- One of two uprights that carry a simulator's three screens, at adjustable height.
- It rises from a 32 mm round tube that slopes at 45° along the rig. Datum: that tube's axis, where the upright's axis meets it.
- A square mast with a 29 mm bore slides over it from above and is held by an M8 pin running fore and aft. The pin sits at 472 mm in the middle setting, with one more setting 40 mm above and one below.
- The mast's lower end is 292 mm above the datum in the middle setting.
- The mast is closed at its top, which comes down to 664 mm above the datum at the lowest setting.
- The screens hang in front of the stand and load each upright with about 20 N m.
- Ten a year.

A round tube of 28 mm slides in the mast's 29 mm bore with 1 mm of play, even when coated, and can't jam on the bore's corners. With a 2 mm wall it weighs little.

The pin holes lie in the front and rear walls, just where the screens' weight bends the post most, so I check there. The plain tube has 990 mm³; with two 8.4 mm holes about 590 remain, and 20 N m gives 34 MPa at most. S235 is enough.

Three cross holes, at 432, 472 and 512 mm, give the settings. They fit the pin closely, so both sides of the stand come out level. The post ends at 572 mm, which keeps 280 mm of it inside the mast at the middle setting; the long overlap limits wobble.

The foot is fish-mouthed for the 32 mm tube at 45°, so that it stands upright with a close weld gap. The rest is sawn stock.

The part in CadQuery (millimetres):

```python
"""Stand post."""

import math
import cadquery as cq

WALL = 2
LOOP_D = 40
LOOP_FRONT = 2255
GLIDE_T = 3
ARCH_D = 32
ARCH_SLOPE = 45
POST_X, POST_D, POST_TOP, POST_PIN, POST_PITCH = 1950, 28, 900, 800, 40
SNUG = {8: 8.4, 12: 12.3}  # holes in which a bolt locates


def sin(degrees):
    return math.sin(math.radians(degrees))


def cos(degrees):
    return math.cos(math.radians(degrees))


def tan(degrees):
    return math.tan(math.radians(degrees))


LOOP_Z = GLIDE_T + LOOP_D / 2
POST_Z = LOOP_Z + (LOOP_FRONT - POST_X) * tan(ARCH_SLOPE)
POST_NOTCH = (0, (sin(ARCH_SLOPE), 0, cos(ARCH_SLOPE)), ARCH_D)


def notched(d, start, end, notches):
    """A round tube along x, fish-mouthed for the tubes that it meets."""
    tube = (
        cq.Workplane("YZ")
        .workplane(offset=start)
        .circle(d / 2)
        .circle(d / 2 - WALL)
        .extrude(end - start)
    )
    for x, axis, other in notches:
        plane = cq.Plane(origin=(x, 0, 0), xDir=(0, 1, 0), normal=axis)
        tube = tube.cut(
            cq.Workplane(plane).circle(other / 2).extrude(2 * other, both=True)
        )
    return tube


POST_HOLES = [(POST_PIN - POST_Z + k * POST_PITCH, 0) for k in (-1, 0, 1)]


def make_stand_post():
    holes = (
        cq.Workplane("XY")
        .pushPoints(POST_HOLES)
        .circle(SNUG[8] / 2)
        .extrude(POST_D, both=True)
    )
    return notched(POST_D, 0, POST_TOP - POST_Z, [POST_NOTCH]).cut(holes)


result = make_stand_post()
```
